This is the fixed half of an open outrunner motor for a drone propeller: 0.95 N m peak, 22 N thrust, dusty air, 1,200 a year. It stands on a 2 mm plate with four M3 x 6 screws on a 25 mm circle and a 9 mm lead hole 16 mm off centre, midway between two of them; at the other three midway places the plate has radial air slots, 2.4 mm wide, from 8.5 to 20.5 mm off centre. Measured up from that plate, a stator with a 16.06 mm bore is bonded on from 9.5 to 23.5 mm, its coils hang down to 7 mm, and the turning bell, 46 mm across, also ends at 7 mm; a 5 mm shaft runs in two 13 x 4 mm bearings, one flush with the plate and one ending at 26 mm, and three 2.7 mm leads must get from the coils to the lead hole without chafing.

Bearings and stator must share one axis, so I turn the base from 6061 bar as a foot and tube in one piece. The 16 mm tube carries the stator outside and the bearings inside, in 12.99 mm press seats that leave a 1.5 mm wall. A 10.5 mm bore between the seats forms both shoulders. Peak torque puts only 950/(704 x 8) = 0.17 MPa on the stator's bond.

The foot is 45 mm across and 6 mm high, so it stays 1 mm under the bell. The leads wouldn't fit in that gap. A ring-shaped well, 20 to 41 mm across, is therefore milled 2 mm into the foot, leaving a 4 mm floor. An 8 mm hole in the floor takes a rubber bush whose 6 mm bore passes all three leads.

The four M3 threads go through the same floor; the screws reach 6 - 2 = 4 mm in and end flush with it, and longer ones would stand up among the leads. Three 6 mm holes over the plate's slots let cooling air into the windings.

The part in FreeCAD (millimetres):

```python
"""Motor base."""

import math

import FreeCAD as App
import Part
from FreeCAD import Vector

FOOT_PCD, VENT_D, VENT_R, LEAD_HOLE = 25, 7, 16, 8
LEAD_WELL = (20, 41, 4)  # room for the phase leads under the winding: inner and outer diameter, floor
BASE_PROFILE = [(5.25, 4), (6.495, 4), (6.495, 0.3), (6.8, 0), (19.5, 0), (22.5, 3), (22.5, 6), (9.5, 6), (9.5, 9.5), (8, 9.5), (8, 25.7), (7.7, 26), (6.8, 26), (6.495, 25.7), (6.495, 22), (5.25, 22)]
STATOR_Z = 9.5


def polar(r, angle):
    return r * math.cos(math.radians(angle)), r * math.sin(math.radians(angle))


def ring(r, count, start=0):
    return [polar(r, start + 360 * k / count) for k in range(count)]


def revolved(profile):
    points = [Vector(r, 0, z) for r, z in profile]
    face = Part.Face(Part.makePolygon(points + points[:1]))
    return face.revolve(Vector(0, 0, 0), Vector(0, 0, 1), 360)


def rod(start, d, length):
    return Part.makeCylinder(d / 2, length, Vector(*start))


part = revolved(BASE_PROFILE)
floor = (0, 0, LEAD_WELL[2])
well = rod(floor, LEAD_WELL[1], STATOR_Z).cut(rod(floor, LEAD_WELL[0], STATOR_Z))
part = part.cut(well)
for x, y in ring(FOOT_PCD / 2, 4, 45):  # motor foot: 4 x M3 on a 25 mm circle
    part = part.cut(rod((x, y, 0), 3, 6))
for x, y in ring(VENT_R, 4):
    part = part.cut(rod((x, y, 0), VENT_D - 1, 6))
part = part.cut(rod((-VENT_R, 0, 0), LEAD_HOLE, 6))

result = part.removeSplitter()
Part.show(result)
```
